When the lift drive of a manipulator is removed for service, an M20 bolt holds the ram. It is wound through the housing's rear wall into a slot in the ram. This part guides the bolt inside the wall.

- The wall is 20 mm aluminium with a 22 mm hole for the bolt and 11 mm holes 35 mm above and below it.
- The ram's face passes 40 mm from the wall; its own wall is 12.7 mm thick. The ram is a welded box, straight to within 2.5 mm, and this face is not milled.
- Switch flags on the ram pass 25 mm to one side of the bolt's axis.
- Ram and load weigh 9.4 kN.
- A nut on the bolt tightens against the wall's outside.
- Forty are made a year.

A bolt held only in the wall would stick out 40 mm before it met the ram. So the support has to come as close to the ram as it can. The flat bar's full 38.1 mm would leave 1.9 mm of running gap. But the ram may be 2.5 mm out of straight, so at worst it would run 0.6 mm into the block.

So the block is 36 mm deep. The gap is 4 mm, of which at least 1.5 mm stays, as long as the bolt is wound back until its tip is inside the block. The load's arm is 4 + 6.35 = 10.35 mm. That bends the M20 at its thread root to about 205 MPa, or 255 MPa where the ram bows away; a class 8.8 bolt yields only above 600 MPa.

The width is 44.5 mm, which passes the flags with 3 mm to spare. The length of 100 mm leaves 10 mm of steel beyond each M10.

All three threads go right through: M20 in the middle, M10 at ±35 mm for screws from outside. When the nut is tightened it also pulls the block against the wall. S235 flat bar, sawn, milled to depth, tapped and zinc plated, is all it needs; aluminium threads would wear with use.

CAD program (CadQuery, mm):

```python
"""Lock block."""

import cadquery as cq

INCH = 25.4
POST_W = 1.75 * INCH  # flat bar for blocks and posts

LOCK_L, LOCK_T = 100, 36  # milled down from 1.5 inch, as the ram may be 2.5 out of straight
LOCK_SCREWS = [(0, -35), (0, 35)]


def make_lock_block():
    """Guides the lock bolt close to the ram. Wound into one of the ram's slots, the bolt carries it while the lift's drive is off for service.
    The face on the wall is z = 0, the ram lies toward -z, and y points up."""
    return (
        cq.Workplane("XY")
        .rect(POST_W, LOCK_L)
        .extrude(-LOCK_T)
        .pushPoints([(0, 0)])
        .circle(20 / 2)
        .cutBlind(-LOCK_T)
        .pushPoints(LOCK_SCREWS)
        .circle(10 / 2)
        .cutBlind(-LOCK_T)
    )


result = make_lock_block()
```
